Two flat cables wind up and unwind like a clock spring behind a robot's forearm drive, then turn forward into a sleeve. The bush guides them at that turn and keeps the coil away from a spinning pulley.

Measured in mm backward from the sleeve's rear end:
- Sleeve: bore 53, outside 55. The bush stays in it and turns with it, ±150°.
- Tube on the axis: 42 outside, with a collar of 46, 16 long, at its front end. It must slide out backward past the bush for service, and the cables' plugs then pass through the bush.
- Cables: each 16 x 1.5, one on the other, held against the tube where they go forward.
- Coil: from 16 to 32 behind. Its outer ends pass forward at 46 or more from the axis.
- Pulley: 80 across, 3 in front of the sleeve's end, up to 2,450 rpm.
- The cables' jackets must not chafe.
- Quantity: 1,500 a year.

Cables slide on this piece at every roll of the forearm, so I choose acetal, which is slippery and needs no grease. At 1,500 a year it is turned and bored from tube, and one slot is milled. A mould would be hard to pay back.

A 2 mm disc stands between coil and pulley, 1 mm from the coil. It is 90 across: wide enough to cover the pulley, while the cables' outer ends still pass its rim with 1 mm to spare.

In front a 53.1 spigot, 4 mm long, presses into the sleeve up to a 59 shoulder. The press fit closes the bore there by nearly 0.1, so I bore it 42.2, and about 42.1 is left for the 42 tube. Bored 42.05, it would close to about 41.96 and jam the tube.

The tube's collar does not pass: at 46 it is nearly 4 mm too wide for the bore. A wider bore would not help, since the collar would leave 1 mm under the slot's floor for 3 mm of cable. So I ask the tube's designer for a tube that is 42 over its whole length, and for the collar as a separate ring, 46 outside and 42.1 inside so that the tube slides out of it, glued into the tube's front seat and drilled 4.5 for the M4 set screw that locks the tube. The forearm's way in front is 42 too and would not stop the tube, so the ring needs a lip at its front end, 1 thick and 40 inside, and the tube is 1 shorter. The screw is only nipped up, as the tube's wall is 1 mm. Without this tube and ring, the tube does not come out for service.

The slot runs the full length and opens into the bore. Its floor lies 24 from the axis, 3 mm off the tube, exactly the thickness of both cables, so the tube nips them in place. Once it is drawn out, slot and bore form one opening for the plugs.

Sharp edges at the slot's ends and the disc's rim would chafe the jackets. So the slot's edges have a radius of 1 at the rear, where the cables turn, and 0.5 in front, and the rim has 0.5 on both sides.

CAD program (build123d, mm):

```python
"""Lead bush. Its axis is z, which runs forward; the sleeve's rear end is at z = 84."""

from build123d import *

X, Y, Z = Vector(1, 0, 0), Vector(0, 1, 0), Vector(0, 0, 1)
CUT = Mode.SUBTRACT


def facing(at, way):
    """The plane at a point that looks this way; its x lies along X as nearly as it can, or along Y where it looks along X."""
    way = Vector(way)
    return Plane(Vector(at), x_dir=Y if abs(way.X) > 0.99 else (X - way * way.X).normalized(), z_dir=way)


def level(z):
    return Plane.XY.offset(z)


def turned(profile, at=(0, 0, 0), way=Z, mode=Mode.ADD):
    """Revolves a half section of (diameter, height) corners."""
    plane = facing(at, way)
    revolve(Face(Wire.make_polygon([plane.from_local_coords((d / 2, 0, h)) for d, h in profile])), Axis(plane.origin, plane.z_dir), mode=mode)


J4_TUBE_D = 42
J4_SLEEVE_BACK = 84
J4_SLEEVE_BORE = 53
RIBBON_WIDE, RIBBON = 16, 1.5  # high-flex FEP flat cable, twelve cores of 0.2 mm2, 600 V
COIL_X, COIL_DISC, BUSH_SLOT = 60, (90, 2), (14, 8)  # the coil's middle; the disc's diameter and thickness; the slot's length between centres and width
BUSH_BACK, BUSH_SLOT_Y = COIL_X + RIBBON_WIDE / 2 + 1, J4_TUBE_D / 2 + 2 * RIBBON - BUSH_SLOT[1] / 2
BUSH_BORE = J4_TUBE_D + 0.2  # the press fit in the sleeve closes it by nearly 0.1
TURN_ROUND, EDGE_ROUND = 1, 0.5  # radii for the cables' jackets: at the slot's rear, where they turn; at its front and on the disc's rim
LEAD_BUSH_PROFILE = [(0, BUSH_BACK), (COIL_DISC[0], BUSH_BACK), (COIL_DISC[0], BUSH_BACK + COIL_DISC[1]), (59, BUSH_BACK + COIL_DISC[1]), (59, J4_SLEEVE_BACK), (J4_SLEEVE_BORE + 0.1, J4_SLEEVE_BACK),
                     (J4_SLEEVE_BORE + 0.1, J4_SLEEVE_BACK + 3.5), (J4_SLEEVE_BORE - 0.9, J4_SLEEVE_BACK + 4), (0, J4_SLEEVE_BACK + 4)]

with BuildPart() as bush:
    turned(LEAD_BUSH_PROFILE)
    fillet(bush.edges().filter_by(GeomType.CIRCLE).sort_by(SortBy.RADIUS)[-2:], EDGE_ROUND)  # the disc's rim
    with BuildSketch(level(BUSH_BACK)), Locations((0, BUSH_SLOT_Y)):  # nips the flat cables on the guard tube
        SlotCenterToCenter(*BUSH_SLOT)
    extrude(amount=J4_SLEEVE_BACK + 4 - BUSH_BACK, mode=CUT)
    for end, radius in ((0, TURN_ROUND), (-1, EDGE_ROUND)):  # the slot's rear and front edges
        fillet(bush.faces().sort_by(Axis.Z)[end].inner_wires()[0].edges(), radius)
    turned([(0, BUSH_BACK - 1), (BUSH_BORE, BUSH_BACK - 1), (BUSH_BORE, J4_SLEEVE_BACK + 5), (0, J4_SLEEVE_BACK + 5)], mode=CUT)  # the bore opens into the rounded slot

result = bush.part
```
